Over the shaking chamber of a bench instrument closes a hinged lid, and this part is its front, top and rear in one; flat side walls and a lower frame are joined to it, and so is a steel bar of 20 x 8 mm inside the rear, which has the threads for the hinge screws and leads the hinges' torque to the side walls. It has 221 mm between the housing's shoulders and 256 mm from the front riser to the hinge face, and above its lower edge the moving parts reach 97 mm, with a 5 mm sound lining still to go under the top. From the centreline and the lower edge, the rear takes M6 hinge screws at (±47 and ±83, 16.5) and lets a stop 8 wide and 14 high through at the centre of the same line, while the front takes a latch on 2.9 mm screws at (±9.9, 37) that pulls down with 35 N. Two hinges of 3 N m each, their axis 8 mm behind the rear face, must hold it at any angle; it is wiped with 70% ethanol, 300 a year.

Weight matters here, because friction in the hinges alone holds the lid up. A shell of 1.5 mm DC01, lasered, bent twice and painted white, weighs about 1.2 kg (463 x 217 x 1.5 mm). Its centre is some 134 mm in front of the hinge axis, so it takes about 1.6 of the 6 N m. The rest is left for side walls, frame, hinge bar, lining and latch.

The shell is 217 mm wide, which gives 2 mm of play at each shoulder. It is 110 mm high: under the sheet and the lining 103.5 mm remain, 6.5 mm more than the moving parts need.

Front and top meet in a 20 mm radius, top and rear in a tight bend of 2 mm inside. No seam crosses the top, where people wipe.

The hinge screws pass through 6.6 mm holes into the bar, and the latch's through 3.4 mm holes. A slot of 14.6 x 8.6 mm leaves 0.3 mm round the stop.

The model, in OpenSCAD:

```openscad
// Lid.

$fn = 96;

T = 1.5;
BEND = 2;
BEND_OUT = BEND + T;
DEPTH = 325;
BASE_T = 8;
RISER = 69;
NOSE_R = 20;
LID_W = 217;
LID_H = 110;
LID_GAP = 3;
LID_L = DEPTH - RISER;
HINGE_X = 65;
HINGE_PITCH = 36;
STOP_H = 14;
CLEAR_3 = 3.4;
CLEAR_6 = 6.6;
eps = 0.01;

HINGE_SCREWS = [for (x = [HINGE_X - HINGE_PITCH / 2, HINGE_X + HINGE_PITCH / 2], side = [-1, 1]) side * x];
LATCH_SCREWS = [for (side = [-1, 1]) [side * 9.9, 40]];

// Side view of the lid, filled; inset moves the front, top and rear inward.
module lid_profile(inset = 0, bottom = 0) {
    hull() {
        translate([inset, bottom])
            square([LID_L - 2 * inset, 1]);
        translate([NOSE_R, LID_H - NOSE_R])
            circle(NOSE_R - inset);
        translate([LID_L - BEND_OUT, LID_H - BEND_OUT])
            circle(BEND_OUT - inset);
    }
}

// Section of bent sheet.
module bent() {
    difference() {
        lid_profile();
        lid_profile(inset = T, bottom = -eps);
    }
}

// Holes that go forward from each place.
module holes(places, d, depth = 2 * T) {
    for (place = places)
        translate(place)
            rotate([90, 0, 0])
                translate([0, 0, -eps])
                    cylinder(d = d, h = depth + eps);
}

// For the hinges' screws and the lid stop, in a rear wall.
module hinge_holes(y, z) {
    holes([for (x = HINGE_SCREWS) [x, y, z]], CLEAR_6);
    translate([0, y - T / 2, z])
        cube([BASE_T + 0.6, T + 2 * eps, STOP_H + 0.6], center = true);
}

module lid() {
    difference() {
        rotate([90, 0, 90])
            linear_extrude(LID_W, center = true)
                bent();
        hinge_holes(LID_L, (HINGE_PITCH - LID_GAP) / 2);
        holes([for (p = LATCH_SCREWS) [p[0], T, p[1] - LID_GAP]], CLEAR_3);
    }
}

lid();
```
